A spectrophotometer needs a carrier that puts no glass, or one of three coloured glasses, in the light just before its entrance slit. In mm from the pivot's axis, x right, y rearward, heights from the shoulder that the part hangs from:

- Pivot: a 5.5 square, 1.8 long, with a washer and screw below.
- Beam: about 3 wide, running from rear to front at x 10, height 35.1.
- Glasses: 6.5 wide, 10 high, 2 thick, side by side, about 49 behind the pivot.
- Four positions, 7.5° apart, two each side of the pose given here.
- Cam follower: a 3 × 16 steel pin at (-10.9, 25.8), reaching 16 down. The cam pushes it with up to 2.7 N.
- Return spring: its hook pulls to the right at (5.8, -16), with up to 4.3 N.
- The optical box is in between: above height 15, its wall reaches 39 behind the pivot.
- Stray light must not be reflected into the slit.
- 2,000 a year.

The pivot is under the optical box and the glasses stand behind it, so the part is a flat arm with one upright wall. Both come from a single blank of 2 mm DC01, laser-cut and folded once, which suits 2,000 a year without a press tool.

The wall's rear face is 48 mm from the pivot. There a 7.5° step moves the window by 48 × 0.131 = 6.3 mm, close to the 6.5 mm width of a glass, so each position brings the next glass to the beam.

The window is 25 mm wide and 7 mm high. Three glasses cover about 19 mm of it, and the rest stays open for the position without glass. The glasses are 10 mm high, so each has 1.5 mm to be bonded on above and below.

Two short arms in the same plate take the follower and the spring. The follower's hole is reamed to 2.96 mm, so the 3 mm pin presses in. The 5.6 mm square hole slips over the pivot. The steel is blackened against reflections.

CAD program (FreeCAD, mm):

```python
"""Filter frame.

The origin is on the pivot's axis, at the underside of the plate. The shoulder
that the part hangs from is at z = 2, so heights here are 2 more than from the shoulder.
"""

import math
import FreeCAD as App
import Part
from FreeCAD import Vector


def sin(angle):
    return math.sin(math.radians(angle))


def cos(angle):
    return math.cos(math.radians(angle))


def polar(radius, angle):
    return Vector(radius * cos(angle), radius * sin(angle), 0)


PLATE = 2
BEAM_Y = -92
BEAM_Z = 95
CROSS = Vector(100, BEAM_Y, 0)
LEG_Z = 62
SQUARE = 5.5
FLANGE_T = 2
FLOAT = 0.1
LEVER_Z = LEG_Z - FLANGE_T - FLOAT - PLATE
PIN_D = 3
TAIL_L = 17
FRAME_AT, FRAME_ARM, FRAME_FOLLOWER, FRAME_STEP, FRAME_TAIL = Vector(90, -60, 0), 48, polar(28, 113), 7.5, -70
PRESS = 0.04
EYE_D = 2
WHEEL_H = 12
UP = Vector(0, 0, 1)


def frame_angle(band):
    return FRAME_STEP * (band - 1.5)


def filter_x(band):
    """Where the beam crosses the filter frame."""
    return (CROSS.x - FRAME_AT.x + FRAME_ARM * sin(frame_angle(band))) / cos(frame_angle(band))


def prism(points, direction):
    """A polygon, extruded."""
    return Part.Face(Part.makePolygon(points + points[:1])).extrude(direction)


def arm(end, width):
    """A round-ended arm of the plate, from the origin to end."""
    along = Vector(end).normalize() * (width / 2)
    side = Vector(-along.y, along.x, 0)
    outline = Part.Wire([
        Part.LineSegment(-side, end - side).toShape(),
        Part.Arc(end - side, end + along, end + side).toShape(),
        Part.LineSegment(end + side, side).toShape(),
        Part.Arc(side, -along, -side).toShape(),
    ])
    return Part.Face(outline).extrude(UP * PLATE)


def bend(sheet, y, z, radius):
    """Round the long edge of the sheet at y, z."""
    edges = [e for e in sheet.Edges
             if abs(e.CenterOfMass.y - y) < 1e-4 and abs(e.CenterOfMass.z - z) < 1e-4
             and e.BoundBox.XLength > 1]
    return sheet.makeFillet(radius, edges)


middle, beam = (filter_x(0) + filter_x(3)) / 2, BEAM_Z - LEVER_Z

# The bent sheet that holds the filters
section = [
    (FRAME_ARM - 10, 0),
    (FRAME_ARM, 0),
    (FRAME_ARM, beam + 8),
    (FRAME_ARM - PLATE, beam + 8),
    (FRAME_ARM - PLATE, PLATE),
    (FRAME_ARM - 10, PLATE),
]
sheet = prism([Vector(middle - 16, y, z) for y, z in section], Vector(32, 0, 0))
sheet = bend(sheet, FRAME_ARM - PLATE, PLATE, PLATE)
sheet = bend(sheet, FRAME_ARM, 0, 2 * PLATE)

# The flat plate: hub, filter arm, follower arm and tail
hub = Part.makeCylinder(7, PLATE)
hub.rotate(Vector(0, 0, 0), UP, 90)  # seam inside the filter arm
filter_arm = prism([
    Vector(-4, 0, 0),
    Vector(4, 0, 0),
    Vector(middle + 6, FRAME_ARM - 9, 0),
    Vector(middle - 6, FRAME_ARM - 9, 0),
], UP * PLATE)
tail = polar(TAIL_L, FRAME_TAIL)
frame = hub.multiFuse([filter_arm, arm(FRAME_FOLLOWER, 8), arm(tail, 6), sheet]).removeSplitter()

# Square hole, window for the beam, pin hole and spring eye
square = SQUARE + 0.1
frame = frame.cut(Part.makeBox(square, square, WHEEL_H, Vector(-square / 2, -square / 2, 0)))
frame = frame.cut(Part.makeBox(25, 3 * PLATE, 7, Vector(middle - 12.5, FRAME_ARM - 1.5 * PLATE, beam - 3.5)))
for p, d in ((FRAME_FOLLOWER, PIN_D - PRESS), (tail, EYE_D)):
    frame = frame.cut(Part.makeCylinder(d / 2, PLATE + 2, p - UP))

result = frame.removeSplitter()
Part.show(result)
```
